A power wheelchair's thin steel fender needs a support at its front end, reaching out from an upright post of the welded frame. The post is a 25 mm square tube with 3 mm corner radii, so its outer face is flat over 19 mm. Measured outward from that face, the fender's two M6 screws sit at 68.5 and 96.5 mm, in line and square to it, and their line meets it 6 mm ahead of its middle. The fender's inner surface there is curved to a 230 mm radius and slopes 40° down toward the front; the tyre rises toward it on bumps, so keep within 15 mm of that surface. A hand leaning on the fender puts 50 N on this support, 82.5 mm from the post. It lives in road splash, and 800 are needed a year.

The post face and the screw line are square to each other, so a flat strip does the job with no bend. It is laser cut from 3 mm S235, welded to the post by its end and powder coated with the frame.

The strip is 22 mm wide, which keeps it nearly within the 25 mm post: its front edge overhangs by less than 2 mm, and about 17 mm of its end stands on the flat. Counting only that at the weld, 50 N × 82.5 mm gives 4.1 N m on a section modulus of 17 × 3² / 6 = 25.5 mm³, or 162 MPa against a yield of 235.

Under a 230 mm radius a flat 22 mm strip touches at its edges and leaves about 0.3 mm in the middle, which the M6 screws can draw down. Both holes are 6.6 mm. The strip ends 8 mm past the outer hole, with 4 mm corner radii so that no sharp corner is left under the fender. At 3 mm thick it leaves most of the 15 mm for screw heads and tyre travel.

The model, in build123d:

```python
"""Front stay. y runs outward from the wheelchair's middle; the post's outer face is at y = RAIL_OUT."""

from build123d import *

TUBE = 25
THIN_PLATE = 3
CLEAR = {4: 4.5, 5: 5.5, 6: 6.6, 8: 9, 10: 11}           # clearance holes
RAIL_Y = 190
RAIL_OUT = RAIL_Y + TUBE / 2
DRIVE_Y = 285
FENDER_SCREW_Y = 14
STAY_WIDE = 22
STAY_END = 307


def rounded(corners):
    """A closed outline through (x, y) or (x, y, radius)."""
    points = [c[:2] for c in corners]
    if sum(a[0] * b[1] - b[0] * a[1] for a, b in zip(points, points[1:] + points[:1])) < 0:
        points.reverse()
    with BuildSketch() as sketch:
        Polygon(*points, align=None)
        for x, y, radius in (c for c in corners if len(c) > 2 and c[2]):
            fillet(sketch.vertices().sort_by_distance((x, y, 0))[0], radius)
    return sketch.sketch


STAY_HOLES = [(0, DRIVE_Y + s * FENDER_SCREW_Y, CLEAR[6]) for s in (1, -1)]
corners = [(-STAY_WIDE / 2, RAIL_OUT), (STAY_WIDE / 2, RAIL_OUT), (STAY_WIDE / 2, STAY_END, 4), (-STAY_WIDE / 2, STAY_END, 4)]
thick = THIN_PLATE
holes = STAY_HOLES

with BuildPart() as part:
    with BuildSketch():
        add(rounded(corners))
        for x, y, d in holes:
            with Locations((x, y)):
                Circle(d / 2, mode=Mode.SUBTRACT)
    extrude(amount=thick)

result = part.part
```
